Under the thin removable ASA cover of a small aircraft, this part carries the fin's sideways bending to the cover's two rear screws, at x = 172, y = ±15 mm (x aft, y right, z up). The fin's rear tab, 24 × 2.8 mm, comes through the cover at x = 135 on the centreline and ends at z of about 147; the cover's underside is at z of about 151 there and 149 at x = 163. The fin brings 6 N, 35 mm above the cover, and the frame round the screws leaves room back to x = 167 and 19 mm to each side; the yearly need is 150.

The moment is 6 N × 35 mm = 0.21 N m, and the two screws, 30 mm apart, answer it with 7 N each. The part must grip the tab and spread out just ahead of the screws, so it is a T.

The stem is 8 mm wide and runs from x = 120. A slot of 25 × 3.1 mm leaves 2.45 mm of wall on each side of the tab and 3 mm below it. The crossbar is 6 mm wide and 37 mm long, and ends at x = 166.5, just short of the frame. It is about 6 mm deep, so half the moment on 36 mm³ gives 3 MPa.

The top follows the cover's curve with 0.15 mm for glue, while the sole is flat at z = 143. That suits printing upright from the flat sole, in solid ASA like the cover it is bonded to.

The model, in build123d:

```python
"""Fin keel. Under the cover, it leads the fin's bending from the rear tab to the cover's two rear screws."""

import functools
import math
from bisect import bisect
from build123d import *

HALF_SPAN = 600
DIHEDRAL, CHORD_RISE = 1.8, 1  # degrees: the chord plane rises outward and aft
CHORD_Z = 116.6  # the chord plane at x = y = 0
BOND = 0.15
PLAN = [(0, -274, 234), (14, -274, 232), (27, -273, 221), (39, -270, 203), (48, -257, 189), (61, -235, 168), (77, -205, 147), (90, -182, 140),
        (102, -161, 137), (116, -139, 137), (138, -113, 140), (160, -96, 143), (182, -83, 147), (220, -62, 153), (260, -40, 160)]
FOIL = [(0, 12, 8), (70, 14, 8), (120, 16, 7.5), (180, 14.5, 6.5), (260, 12.4, 4.9)]
BACK = [(-275, 5, 36, 62), (-250, 16, 39, 72), (-215, 29, 46, 92), (-176, 38, 52, 110), (-130, 43, 55, 124), (-75, 44, 55, 130), (0, 41, 50, 128),
        (80, 36, 38, 116), (150, 30, 22, 92), (200, 25, 10, 68), (235, 22, 6, 54)]
BELLY = [(-275, 4, 36, 62), (-250, 15, 38, 72), (-215, 31, 45, 92), (-176, 44, 53, 112), (-130, 54, 61, 126), (-75, 57, 62, 128), (0, 56, 60, 126),
         (80, 47, 45, 114), (150, 33, 24, 92), (200, 22, 10, 68), (235, 18, 6, 54)]
NOSE_DROOP, DROOP_FROM = 2.4, -90
END_ROUND = 14  # nose and tail
WING = [(260, -40, 160, 12.4, 4.9), (370, 18.5, 178.5, 9.8, 3.9), (480, 77, 197, 7.1, 2.8), (565, 122, 211.5, 5, 2), (580, 131, 214, 4.6, 1.8),
        (590, 140, 215.5, 3.8, 1.5), (596, 151, 216.5, 2.3, 1), (HALF_SPAN, 166, 217.5, 0.3, 0.2)]
REFLEX_FROM = 0.3  # share of the chord; the reflex gives a nose-up moment of 0.02, so that the wing trims with its elevons near neutral


def curve(rows, t):
    """The row at t, on smooth curves through the rows that never overshoot them."""
    t = min(max(t, rows[0][0]), rows[-1][0])
    k = min(bisect([r[0] for r in rows], t), len(rows) - 1) - 1
    h = rows[k + 1][0] - rows[k][0]
    s, out = (t - rows[k][0]) / h, []
    for i in range(1, len(rows[0])):
        a, b, c = ((rows[j + 1][i] - rows[j][i]) / (rows[j + 1][0] - rows[j][0]) for j in (max(k - 1, 0), k, min(k + 1, len(rows) - 2)))
        p, q = (2 * u * v / (u + v) if u * v > 0 else 0 for u, v in ((a, b), (b, c)))
        out.append((1 + 2 * s) * (1 - s) ** 2 * rows[k][i] + s * (1 - s) ** 2 * h * p + s * s * (3 - 2 * s) * rows[k + 1][i] + s * s * (s - 1) * h * q)
    return out


def aerofoil(u, height, depth, side):
    """How far a skin lies from the chord at share u of it: round nose, crest at 29%. Aft of that both skins sink, and the camber line turns up into the trailing edge."""
    reflex = height * (max(u - REFLEX_FROM, 0) / (1 - REFLEX_FROM)) ** 2
    return math.sqrt(u) * (1 - u) ** 1.25 / 0.351 * (height - reflex if side > 0 else depth + reflex)


def parting(x, y):
    """Height of the line along which the two centre shells meet."""
    droop = NOSE_DROOP * (min(x - DROOP_FROM, 0) / (PLAN[0][1] - DROOP_FROM)) ** 2
    spread = abs(y) if abs(y) > 60 else 30 + y * y / 120
    return CHORD_Z + spread * math.tan(math.radians(DIHEDRAL)) + x * math.tan(math.radians(CHORD_RISE)) - droop


def centre_point(u, y, side):
    """The inside of the upper (side 1) or lower (-1) centre shell, at share u of the chord."""
    lead, trail = curve(PLAN, abs(y))
    x = lead + u * (trail - lead)
    crown, deck, foot = curve(BACK if side > 0 else BELLY, x)
    t = min(max((abs(y) - deck) / (foot - deck), 0), 1)
    share = (1 - t) ** 3 * (1 + 3 * t)
    ends = math.prod(math.sqrt(max(e * (2 - e), 0)) for e in (min((x - lead) / END_ROUND, 1), min((trail - x) / END_ROUND, 1)))
    hull = crown * ends * (1 - (0.4 if side > 0 else 0.1) * (y / foot) ** 2)
    wing = aerofoil(u, *curve(FOIL, abs(y)), side)
    return Vector(x, y, parting(x, y) + side * (BOND / 2 + wing + (hull - wing) * share))


def skin_z(shape, x, y, side, out=0.0):
    """Height of the skin over a place in the plan, so far outside its inner face."""
    def inner(x, y):
        lead, trail, *_ = curve(PLAN if shape is centre_point else WING, abs(y))
        return shape(min(max((x - lead) / (trail - lead), 0.004), 1), y, side).Z

    z = inner(x, y)
    return z + side * out * math.hypot(1, inner(x + 0.5, y) - inner(x - 0.5, y), inner(x, y + 0.5) - inner(x, y - 0.5)) if out else z


def rounded_outline(corners):
    """A flat face from corners (x, y) or (x, y, radius)."""
    with BuildSketch() as outline:
        Polygon(*[c[:2] for c in corners], align=None)
        for x, y, radius in (c for c in corners if len(c) > 2):
            fillet(outline.vertices().sort_by_distance((x, y, 0))[0], radius)
    face = outline.face()
    return face if face.normal_at().Z > 0 else -face


def both_sides(corners):
    return corners + [(c[0], -c[1], *c[2:]) for c in corners[::-1]]


def prism(face, low=-40, high=250):
    return Solid.extrude(Pos(0, 0, low) * face, (0, 0, high - low))


FIN_TABS = (45, 135)
FIN_TAB = 24
FIN_TAB_THICK = 2.8
KEEL_END, KEEL_SOLE, KEEL_HALF, KEEL_ARM, KEEL_ARM_WIDE = 166.5, 143, 4, 18.5, 6


def rounded_box(x, y, long, wide, radius):
    return rounded_outline([(x + a * long / 2, y + b * wide / 2, radius) for a, b in ((-1, -1), (1, -1), (1, 1), (-1, 1))])


PANEL_IN = -0.1


@functools.cache
def deck_surface(out, aft):
    """The back of the centre section under the nose hatch or under the top cover."""
    rows = [(-260, 45), (-208, 64), (-150, 67), (10, 67), (148, 46), (186, 27)]
    xs = [-158 + 21.5 * k for k in range(17)] if aft else [-259 + 11 * k for k in range(13)]
    halves = [curve(rows, x)[0] + 2 for x in xs]
    grid = [[(x, half * k / 10, skin_z(centre_point, x, half * k / 10, 1, out)) for k in range(-10, 11)] for x, half in zip(xs, halves)]
    return Face.make_surface_from_array_of_points(grid, tol=0.03, min_deg=3, max_deg=3)


def under_deck(out, aft, depth):
    return Solid.extrude(deck_surface(out, aft), (0, 0, -depth))


def fin_slot(x):
    return rounded_box(x, 0, FIN_TAB + 1, FIN_TAB_THICK + 0.3, 0.5)


nose, arm = FIN_TABS[1] - FIN_TAB / 2 - 3, KEEL_END - KEEL_ARM_WIDE
with BuildPart() as keel:
    add(prism(rounded_outline(both_sides([(nose, KEEL_HALF, 2), (arm, KEEL_HALF, 6), (arm, KEEL_ARM, 2), (KEEL_END, KEEL_ARM, 2)])), KEEL_SOLE))
    add(under_deck(PANEL_IN - BOND, True, 15), mode=Mode.INTERSECT)
    add(prism(fin_slot(FIN_TABS[1]), KEEL_SOLE + 3), mode=Mode.SUBTRACT)

result = keel.part
```
